Enclose the front and both sides of a driverless cart's chassis; 20 a year, in a misted room. The rear stays open for a separate cover. Datum: floor under the chassis centre, x right as seen from the front, y rearward, mm.

- Floor plate, underside at z 27: edge from (±402.5, 477.5) to (±402.5, −408) to (±279, −497). Deck: same width, top at z 220 behind y −135. A hood, top at z 190 ahead of y −180 and sloping up to the deck, is welded in.
- Side roller mounts, already on the deck when the skirt goes on: underside z 220, out to x ±416, at y −55 to −25 and 428 to 476.
- M5 lugs at z 40: front x ±122; sides y −85 and 175.
- Wheels, 180 across, at y 37, z 90, outer faces x ±400; they rise 7 and come off sideways.
- Front: tape sensor 196 wide, top z 68; a scanner at y −444 looks out over it at z 77, 120° wide.
- Right: charging strips, y −380 to −196, z 72 to 90.
- Rear left: scanner 80 across at (−393, 468), z 130 to 210, beam at z 150, sees forward along the flank.

The skirt closes three sides and must slide over the frame from the front, so I make it one U-shaped strip of 2 mm S235. It is laser cut with all its openings, folded at four corners and powder coated against the mist. The outside is 810 mm wide, which leaves 0.5 mm to the floor plate on each side; plate and deck back the thin sheet when someone knocks it.

The lower edge is level with the floor plate at z 27. The upper edge follows hood and deck. Along the deck it stays 1 mm lower, at z 219; level with the deck at z 220, it would have no gap under the roller mounts that it must slide beneath, and coating or a slightly uneven frame would jam it. Round arches of 104 mm radius, centred at z 86, clear the wheel by about 3 mm at the top of its travel and let it out sideways.

The front notch is 206 mm wide and reaches up to z 85. Seen from the scanner, 56 mm behind the face, its edges stand 61° to each side, so the 120° view is free. The rear left corner is cut away round the scanner, and a slot 36 mm high carries its view forward to y 300. Six 5.5 mm holes take the screws.

The charging slot starts at y −398, 10 mm from where the fold at y −410 begins, and leaves 18 mm to the strips. From y −404 it would be only 4 mm from the fold, and its end would bulge in folding.

CAD program (FreeCAD, mm):

```python
"""Skirt."""

import FreeCAD as App
import Part
from FreeCAD import Vector

UP = Vector(0, 0, 1)
BACK = Vector(0, 1, 0)
SIDES = (1, -1)  # right, left
CLEAR = {3: 3.4, 4: 4.5, 5: 5.5, 6: 6.6, 8: 9, 10: 11, 12: 13.5, 14: 15.5}  # clearance holes, ISO 273
HALF_W, FRONT, REAR = 405, -500, 480
NOSE_X, NOSE_Y = 280, -410  # ends of the cut front corners
SKIRT_Z, HOOD_Z, DECK_Z, SHELL_T = 27, 190, 220, 2
MOUNT_GAP = 1  # the upper edge slides beneath the side rollers' mounts, which lie on the deck
RAMP_Y0, RAMP_Y1 = -180, -135
ARCH_R = 104
NOTCH_X, NOTCH_Z = 103, 85
SIDE_SLOT = (-398, -176, 68, 94)  # its front end keeps 10 from the fold
SKIRT_SCREW_X, SKIRT_SCREW_Y, SKIRT_SCREW_Z = 122, (-85, 175), 40
DECK_T = 10
UNDER_DECK = DECK_Z - DECK_T
FRAME_X = HALF_W - SHELL_T
SCANNER_H = 80
SCAN_PLANE = 60
CORNER_CUT, VIEW_SLOT = (64, UNDER_DECK - SCANNER_H - 6), (180, UNDER_DECK - SCAN_PLANE - 18, UNDER_DECK - SCAN_PLANE + 18)
AXLE_Y = 37
WHEEL_D = 180
AXLE_Z = WHEEL_D / 2


def block(x0, x1, y0, y1, z0, z1):
    return Part.makeBox(x1 - x0, y1 - y0, z1 - z0, Vector(x0, y0, z0))


def bore(d, depth, place, way):
    """A round cutter that runs from the place along way."""
    return Part.makeCylinder(d / 2, depth, place, way)


def strip(points, t, height):
    """A bent sheet whose outer corners are the points; it lies to their left, with an inside radius of t."""
    lefts = [UP.cross(b - a).normalize() for a, b in zip(points, points[1:])]
    inner = [p + (a + b) * (t / (1 + a.dot(b))) for p, a, b in zip(points, lefts[:1] + lefts, lefts + lefts[-1:])]
    sheet = Part.Face(Part.makePolygon(points + inner[::-1] + points[:1])).extrude(UP * height)
    for spots, r in ((points[1:-1], 2 * t), (inner[1:-1], t)):
        middles = [p + UP * (height / 2) for p in spots]
        folds = [e for e in sheet.Edges if any((e.CenterOfMass - m).Length < 1e-3 for m in middles)]
        sheet = sheet.makeFillet(r, folds)
    return sheet


plan = [(-HALF_W, REAR), (-HALF_W, NOSE_Y), (-NOSE_X, FRONT), (NOSE_X, FRONT), (HALF_W, NOSE_Y), (HALF_W, REAR)]
skirt = strip([Vector(x, y, SKIRT_Z) for x, y in plan], SHELL_T, DECK_Z - MOUNT_GAP - SKIRT_Z)

# Side profiles, cut across the full width
x0 = -HALF_W - 1
across = Vector(2 * (HALF_W + 1), 0, 0)
hood = [(FRONT - 1, HOOD_Z), (RAMP_Y0, HOOD_Z), (RAMP_Y1, DECK_Z), (FRONT - 1, DECK_Z), (FRONT - 1, HOOD_Z)]
hood_face = Part.Face(Part.makePolygon([Vector(x0, y, z) for y, z in hood]))

low_front = Vector(x0, AXLE_Y - ARCH_R, 0)
high_front = Vector(x0, AXLE_Y - ARCH_R, AXLE_Z - 4)
crown = Vector(x0, AXLE_Y, AXLE_Z - 4 + ARCH_R)
high_rear = Vector(x0, AXLE_Y + ARCH_R, AXLE_Z - 4)
low_rear = Vector(x0, AXLE_Y + ARCH_R, 0)
arch_face = Part.Face(Part.Wire([
    Part.LineSegment(low_front, high_front).toShape(),
    Part.Arc(high_front, crown, high_rear).toShape(),
    Part.LineSegment(high_rear, low_rear).toShape(),
    Part.LineSegment(low_rear, low_front).toShape(),
]))

cutters = [
    hood_face.extrude(across),
    arch_face.extrude(across),
    block(-NOTCH_X, NOTCH_X, FRONT, FRONT + SHELL_T, SKIRT_Z, NOTCH_Z),
    block(FRAME_X, HALF_W, *SIDE_SLOT),
    block(-HALF_W, -FRAME_X, REAR - CORNER_CUT[0], REAR, CORNER_CUT[1], DECK_Z),
    block(-HALF_W, -FRAME_X, REAR - VIEW_SLOT[0], REAR, *VIEW_SLOT[1:]),
]
cutters += [bore(CLEAR[5], SHELL_T, Vector(s * SKIRT_SCREW_X, FRONT, SKIRT_SCREW_Z), BACK) for s in SIDES]
cutters += [bore(CLEAR[5], SHELL_T, Vector(s * FRAME_X, y, SKIRT_SCREW_Z), Vector(s, 0, 0)) for s in SIDES for y in SKIRT_SCREW_Y]
for cutter in cutters:
    skirt = skirt.cut(cutter)

result = skirt.removeSplitter()
Part.show(result)
```
